Four equal slats close the outside of a wall fan; 200,000 are needed a year. Datum: the pivot axis at mid-length, with the slat hanging shut.

- Side walls stand at ±160 mm. Beyond them, to ±168 mm, are seats 4.4 mm wide for the pivots.
- The pivots are 75 mm apart, one above the other. Shut, each slat must lap the next and rest on it, to shed rain.
- A link bar works all four slats. Its 4.2 mm hole lies 12.8 mm above the axis and 15.4 mm toward the room, from 153.2 to 158.5 mm right of the middle.
- The bar moves down 23 mm to open the slat by at least 60°, outward.
- If the slat freezes shut, the bar pulls with 26 N.
- An insect screen stands 106 mm outside the pivots.
- Sun, rain and frost.

ASA stands the weather, and one moulding gives blade, pivots and crank together. At 200,000 a year, any separate pin would cost more than it saves.

The blade is 81 mm wide, which laps the next slat by 6 mm and stays 25 mm short of the screen when it swings. It is 1.8 mm thick and 318 mm long, leaving 1 mm at each end. A 4 mm bead along the top runs out into the pivot pins, and is also what the slat above rests on. A lip on the lower edge throws drips outward.

The crank has a 20 mm radius, so 23 mm of travel turns the slat about 70°. Its arm has a broad foot on the blade. The 4 mm pin sees 26 N about 3.2 mm from its root: 26 × 3.2 / 6.3 = 13 MPa, well within ASA's strength. Its end is chamfered to find the hole.

CAD program (CadQuery, mm):

```python
"""Slat, drawn with its blade upright: x to the right, y up, z toward the room.

Hanging shut on the next slat's bead, it is turned 2.2 degrees about the pivot axis, lower edge outward.
"""

from math import cos, radians, sin
import cadquery as cq

WALL = 2.5
SLAT_PITCH = 75
SLAT_L = 318
SLAT_T = 1.8
LAP = 6
PIVOT_D = 4
CRANK, CRANK_ANGLE, ARM_X, ARM_FOOT, ARM_NECK = 20, 42, 151.5, 18, ((2.3, 0), (2.4, 5))
LINK_END = 158.5
FRAME_X = 164.6


def polar(r, angle):
    return r * cos(radians(angle)), r * sin(radians(angle))


width, (y, z) = SLAT_PITCH + LAP, polar(CRANK, 90 - CRANK_ANGLE)

# Crank arm and its pin
arm_plane = cq.Workplane("YZ", origin=(ARM_X, 0, 0))
arm = (
    arm_plane.polyline([(-ARM_FOOT, 0), *ARM_NECK, (y, z - 3), (y - 2, z + 3.3)])
    .close()
    .extrude(2, both=True)
    .union(arm_plane.center(y, z).circle(4).extrude(2, both=True))
)
arm = arm.intersect(
    cq.Workplane("XY", origin=(ARM_X, 0, 0)).rect(WALL, 60).extrude(CRANK + 2, taper=0.7)
)
pin = (
    cq.Workplane("YZ", origin=(ARM_X, y, z))
    .circle(PIVOT_D / 2)
    .extrude(LINK_END - ARM_X)
    .faces(">X")
    .chamfer(0.6)
)

# Blade, drip edge, and the bead that runs out into the pivot pins
blade = cq.Workplane("XY").box(SLAT_L, width, SLAT_T).translate((0, -width / 2, 0))
drip = (
    cq.Workplane(cq.Plane(origin=(0, 1 - width, 0), xDir=(1, 0, 0), normal=(0, 0, -1)))
    .rect(SLAT_L - 1, SLAT_T)
    .extrude(4, taper=3)
)
bead = cq.Workplane("YZ", origin=(-FRAME_X, 0, 0)).circle(PIVOT_D / 2).extrude(2 * FRAME_X)

result = arm.union(pin).union(blade).union(drip).union(bead)
```
